This wheel takes the drive into the last shaft but one of a servo gearbox. Heights are from the shoulder of the steel pinion that carries it.

The pinion has a stump 6.04 mm across its turned-down teeth, from 0 to 2.05 mm, which enters the wheel from below. The driver is a 10-tooth pinion, module 0.4, 20 degrees, shift +0.4, on an axis 9 mm away, with teeth from -0.55 to 2.05. The step is 3.5:1. Backlash is to be 0.04 mm, of which the driver's teeth give 0.01.

A larger gear's face passes at -0.4, and its 7 mm hub stands 11 mm from our axis. A fixed bush begins at 2.15. At stall the wheel carries 0.33 N m; it runs greased at up to 200 rpm. The maker cannot finish teeth after hardening. Yearly need: 50,000.

The step and the centre distance give 35 teeth with a shift of -0.4. The tip diameter is 14.5 mm, which passes the neighbouring hub by 0.26 mm.

I use nearly all the height, 1.9 mm. Tooth load is 0.33 / 0.007 = 47 N; over 1.9 x 0.4 mm that is 62 MPa, and roughly three times as much at the root. That is close to what brass bears for long, so the wheel is 42CrMo4, used as sold because hardened teeth could not be finished. Steel also grips the stump harder than brass for the same interference.

The bore is 6 mm, 0.04 mm under the stump. A 0.3 mm chamfer on the lower side leads the stump in. A plain disc can be turned, reamed and hobbed straight through.

The part in CadQuery (millimetres):

```python
"""Third wheel. The pinion's shoulder, from which the brief's heights are taken, is at z = 31.2."""

import math
import cadquery as cq


class Gear:
    def __init__(self, module, teeth, shift, backlash, z0, z1):
        self.module = module
        self.teeth = teeth
        self.shift = shift
        self.backlash = backlash
        self.z0 = z0
        self.z1 = z1


LEAD_IN = 0.3
PRESSURE_ANGLE = 20
THIRD_WHEEL = Gear(0.4, 35, -0.4, 0.03, 31.2, 33.1)
THIRD_BORE = 6


def polar(radius, angle):
    return radius * math.cos(math.radians(angle)), radius * math.sin(math.radians(angle))


def pitch_radius(gear):
    return gear.module * gear.teeth / 2


def tip_radius(gear):
    return pitch_radius(gear) + gear.module * (1 + gear.shift)


def root_radius(gear):
    return pitch_radius(gear) - gear.module * (1.25 - gear.shift)


def tooth_gaps(gear):
    """The gaps between the involute teeth of a spur gear, with a tooth on +X, over the gear's height."""
    pressure = math.radians(PRESSURE_ANGLE)
    base, root, tip = pitch_radius(gear) * math.cos(pressure), root_radius(gear), tip_radius(gear)
    at_pitch = (math.pi / 2 - 2 * gear.shift * math.tan(pressure) + gear.backlash / gear.module) / gear.teeth

    def flank(radius, side):
        roll = math.acos(min(base / radius, 1))
        half_gap = at_pitch - (math.tan(pressure) - pressure) + (math.tan(roll) - roll)
        return polar(radius, side * math.degrees(half_gap))

    past = tip + 0.02
    middle = (base + tip) / 2
    gap = (
        cq.Workplane("XY", origin=(0, 0, gear.z0))
        .moveTo(*flank(root, 1))
        .threePointArc((root, 0), flank(root, -1))
        .lineTo(*flank(base, -1))
        .threePointArc(flank(middle, -1), flank(past, -1))
        .lineTo(tip + gear.module, 0)
        .lineTo(*flank(past, 1))
        .threePointArc(flank(middle, 1), flank(base, 1))
        .close()
        .extrude(gear.z1 - gear.z0)
        .val()
    )
    return (
        cq.Workplane("XY")
        .polarArray(0, 180 / gear.teeth, 360, gear.teeth)
        .eachpoint(lambda loc: gap.moved(loc))
    )


gear = THIRD_WHEEL
bore = THIRD_BORE
lead_in = LEAD_IN

wheel = (
    cq.Workplane("XY", origin=(0, 0, gear.z0))
    .circle(tip_radius(gear))
    .extrude(gear.z1 - gear.z0)
    .faces("<Z")
    .workplane()
    .cskHole(bore, bore + 2 * lead_in, 90)
    .cut(tooth_gaps(gear))
)

result = wheel
```
